- Supports the front of a lifting table's welded base, on the side where loaded pallets roll on.
- Joins the front face of a cross tube, 200 wide and 120 high with 16 mm corner radii, whose underside lies 30 above the grouted floor.
- Stands on the grout and reaches forward from the tube, by at least 300.
- Load: 10 kN down, half a loaded pallet's weight as it crosses the table's front edge.
- A safety scanner sweeps the space from 180 above the grout upward, so the foot stays below that.
- Indoors, with some hydraulic oil about.
- Each table has two; 80 a year.

I fold this foot from 6 mm S235 as a channel that is open below. It is 420 wide, 370 long and 130 high. Its two legs stand on the grout along their full length: 10 kN on 2 × 6 × 370 mm is 2.3 MPa, which the grout can bear.

The height leaves 50 mm under the scanner's plane. It also brings the channel's top onto the flat part of the tube's face, clear of the upper corner radius, where it can be welded.

The weld is the section to check. If the foot bears evenly, 10 kN acts 185 mm in front of it and gives 1.85 kN m. The top and the upper 84 mm of the legs meet the tube's flat face, and the stress there is about 77 MPa.

A solid block would do the same and weigh many times more. Two bends of 8 mm inside radius make the whole shape.

CAD program (OpenSCAD, mm):

```openscad
// Shuttle foot.

$fn = 96;

SHUTTLE_FOOT = [420, 370, 150];

w = SHUTTLE_FOOT[0];
length = SHUTTLE_FOOT[1];
h = SHUTTLE_FOOT[2];
t = 6;  // sheet thickness
r = 8;  // inside bend radius
eps = 0.01;

// Upright outline from y = bottom to y = top, with its two upper corners rounded.
module arch(width, top, radius, bottom = 0) {
    hull() {
        for (x = [-1, 1])
            translate([x * (width / 2 - radius), top - radius])
                circle(radius);
        translate([-width / 2, bottom])
            square([width, 1]);
    }
}

// Sheet folded down on both sides; bends have the inside radius r.
module folded(width, top, depth, t, r) {
    rotate([90, 0, 0])
        linear_extrude(depth)
            difference() {
                arch(width, top, r + t);
                arch(width - 2 * t, top - t, r, -eps);
            }
}

folded(w, h - 20, length, t, r);
```
